Design the full-height upright that carries the shelves in a store for wafer lots. Eleven stand in each machine, so 330 a year.

It stands against the inner faces of two wall rails. The lower rail spans 370 to 400 mm above the floor, the upper one 2670 to 2700 mm. The shelves' rear sheets are 40 mm in front of these faces. There are five tiers, at 900 mm and every 360 mm above.

Each shelf holds two lots. Some posts carry shelf ends: up to two, with a 3 mm gap on the post's centre line, and each has an M6 screw 11.5 mm from that line and 36 mm above its tier. The other posts have a steel comb welded to one side, whose arms bear the shelves' middles. One design should serve both.

Per tier, a post takes up to 1.4 lots of 20 kg, as a shelf's middle bears more than its ends. They are centred 195 mm from the rails. Shelves must hang level, although the wall is welded. Cleanroom, 20 to 24 °C.

I use square tube, 40 × 40 × 3 mm in S235, sawn to 2320 mm and welded to both rails. Its depth puts the shelves' rear sheets where they belong. Each end stops 5 mm inside the rail's edge, which leaves a ledge for the weld.

The front wall has ten M6 threads, two per tier, 11.5 mm either side of the middle. Each shelf end gets 18.5 mm of the post's width to bear on. In a 30 mm tube the same holes would run into the side walls. The 3 mm wall gives an M6 screw three turns of thread.

The threads are made after welding, from a jig that lies on the combs' arms. Drilled earlier, they would move with the weld's distortion and the shelves would hang crooked. Posts with a comb simply leave them unused.

Five tiers of 1.4 lots, 175 mm from the tube's axis, give 5 × 1.4 × 196 N × 175 mm = 240 N·m. Even if all of it met one section through the holes, that is 240,000 / 3950 mm³ ≈ 61 MPa.

CAD program (FreeCAD, mm):

```python
"""Rack post."""

import FreeCAD as App
import Part
from FreeCAD import Vector

Y = Vector(0, 1, 0)
HEIGHT = 2900
FLOOR_GAP = 60
CORNER = 50
BAR = 30
RACK_TUBE = (40, 40, 3)
SKIRT, FASCIA = (FLOOR_GAP + CORNER, 340), (2730, HEIGHT - CORNER)
WALL = (SKIRT[1] + BAR, FASCIA[0] - BAR)


def both(*places):
    return sorted({side * place for place in places for side in (-1, 1)})


def size(span):
    return span[1] - span[0]


def grid(xs, ys, zs):
    return [Vector(x, y, z) for x in xs for y in ys for z in zs]


PORT_DATUM = 900
TIER_PITCH = 360
TIERS = [PORT_DATUM + k * TIER_PITCH for k in range(5)]
POST_HOLE_X = 11.5
SHELF_SCREW_Z = 36


def drill(shape, diameter, places, along, depth):
    return shape.cut([Part.makeCylinder(diameter / 2, depth, place, along) for place in places])


def tube(base, width, depth, wall, length):
    outer = Part.makeBox(width, depth, length, base - Vector(width / 2, depth / 2, 0))
    corners = [e for e in outer.Edges if e.BoundBox.ZLength > length / 2]
    outer = outer.makeFillet(wall, corners)
    inner = Part.makeBox(width - 2 * wall, depth - 2 * wall, length,
                         base - Vector(width / 2 - wall, depth / 2 - wall, 0))
    return outer.cut(inner)


def upright(section, zs):
    """A tube along z with its outer face at y = 0."""
    return tube(Vector(0, section[1] / 2, zs[0]), *section, size(zs))


def rack_post(foot):
    """It is tapped after welding, from a jig that lies on the combs' arms, so that each shelf hangs level."""
    post = upright(RACK_TUBE, (foot, WALL[1] - 5))
    heights = [z + SHELF_SCREW_Z for z in TIERS if z > foot]
    return drill(post, 6, grid(both(POST_HOLE_X), [RACK_TUBE[1]], heights), -Y, RACK_TUBE[2])


result = rack_post(WALL[0] + 5)
Part.show(result)
```
